A wafer robot's column turns round a fixed hollow support, which stands on the lift's plate in a seat 50 mm in diameter and 6 mm deep. Heights count from the seat's floor. Four M4 screws come up from below on a 20.5 mm radius. The column's two 40 × 52 × 7 mm bearings have their inner rings' lower faces at 57 and 137 mm, with a loose spacer 72.9 mm long between those rings, and a cap with four M3 screws on a 16.3 mm radius clamps them from above. A 22 mm shaft turns inside, in a 20 × 32 × 7 mm bearing at the foot. A turning plate with a 51 mm hole starts at 21 mm, and a turning pulley with a 48 mm bore at 22.5 mm. The column's crash stop pushes sideways with 1.2 kN at 15 mm. Make 300 a year.

The crash load reaches the support through the two bearings: 1,200 × 125.5 / 80 = 1.9 kN at the lower one and 0.7 kN at the upper. Bending at the lower bearing is 0.68 × 80 = 55 N m. A 40 mm journal with a 25 mm bore sees only about 10 MPa, so 6061 serves and keeps the lifted mass down.

The bore leaves 1.5 mm round the shaft. Below the journal the body is 43.5 mm, which makes a shoulder for the lower ring and clears the pulley by over 2 mm. The 50 mm foot is 19 mm high and ends 2 mm under the turning plate. The tube stops 2.2 mm below the upper ring's top, so the cap clamps the rings and not the tube.

Journal and foot are turned in one chucking. The foot's 32 mm bearing seat is then bored with the journal held in soft jaws, which keeps all three bearings on one axis.

CAD program (CadQuery, mm):

```python
"""Quill."""

import math
import cadquery as cq

PITCH = {3: 0.5, 4: 0.7}
B6804_D, B6804_WIDTH = 32, 7
B6808_BORE, B6808_WIDTH = 40, 7
SLIP = 0.04  # off a pilot's diameter
CLAMP_GAP = 0.4  # under what clamps a stack of two rings, which may be 0.12 narrow each
PRELOAD = 0.1  # a pair's inner spacer is this much shorter than its outer one; it is faced to suit the pair's end play, for about 100 N
CARRIAGE_Z, CARRIAGE_T = 110, 15
DECK_Z = CARRIAGE_Z + CARRIAGE_T
COLUMN_Z = 173
QUILL_SINK, QUILL_FOOT, QUILL_BORE, SHOULDER_D = 6, 50, 25, 43.5
QUILL_Z, COLUMN_SPAN, THETA_SPIGOT, QUILL_PILOT = DECK_Z - QUILL_SINK, 80, 3, 1.8
COLUMN_BEARING_Z = (COLUMN_Z + THETA_SPIGOT, COLUMN_Z + THETA_SPIGOT + COLUMN_SPAN)
COLUMN_INNER_Z = (COLUMN_BEARING_Z[0] + PRELOAD / 2, COLUMN_BEARING_Z[1] - PRELOAD / 2)
QUILL_CAP_Z = COLUMN_INNER_Z[1] + B6808_WIDTH - QUILL_PILOT
QUILL_L = QUILL_CAP_Z - CLAMP_GAP - QUILL_Z
QUILL_SCREWS, QUILL_CAP_SCREWS = 20.5, 16.3  # radii of the screw circles, four screws each

EDGE = 0.4  # chamfer of the turned edges
FOOT_TOP = 19
SHOULDER_TOP = COLUMN_INNER_Z[0] - QUILL_Z
foot_r, shoulder_r, journal_r = (QUILL_FOOT - SLIP) / 2, SHOULDER_D / 2, B6808_BORE / 2
seat_r, bore_r = B6804_D / 2, QUILL_BORE / 2


def tap_drill(d):
    return round(round((d - PITCH[d]) / 0.05) * 0.05, 2)


def tapped(d, radius, z, depth):
    """Four tapped holes from the face z, each with its tap drill two pitches deeper."""
    places = cq.Workplane("XY", origin=(0, 0, z)).polarArray(radius, 0, 360, 4)
    drill_depth = depth + math.copysign(2 * PITCH[d], depth)
    thread = places.circle(d / 2).extrude(depth)
    drill = (
        cq.Workplane("XY", origin=(0, 0, z))
        .polarArray(radius, 0, 360, 4)
        .circle(tap_drill(d) / 2)
        .extrude(drill_depth)
    )
    return thread.union(drill)


# half section as (r, z): up the outside, then down the bore
quill = (
    cq.Workplane("XZ")
    .polyline(
        [
            (foot_r - EDGE, 0),
            (foot_r, EDGE),
            (foot_r, FOOT_TOP - EDGE),
            (foot_r - EDGE, FOOT_TOP),
            (shoulder_r, FOOT_TOP),
            (shoulder_r, SHOULDER_TOP - EDGE),
            (shoulder_r - EDGE, SHOULDER_TOP),
            (journal_r, SHOULDER_TOP),
            (journal_r, QUILL_L - EDGE),
            (journal_r - EDGE, QUILL_L),
            (bore_r + EDGE, QUILL_L),
            (bore_r, QUILL_L - EDGE),
            (bore_r, B6804_WIDTH + EDGE),
            (bore_r + EDGE, B6804_WIDTH),
            (seat_r, B6804_WIDTH),
            (seat_r, EDGE),
            (seat_r + EDGE, 0),
        ]
    )
    .close()
    .revolve(360, (0, 0, 0), (0, 1, 0))
)

result = quill.cut(tapped(4, QUILL_SCREWS, 0, 9)).cut(tapped(3, QUILL_CAP_SCREWS, QUILL_L, -7))
```
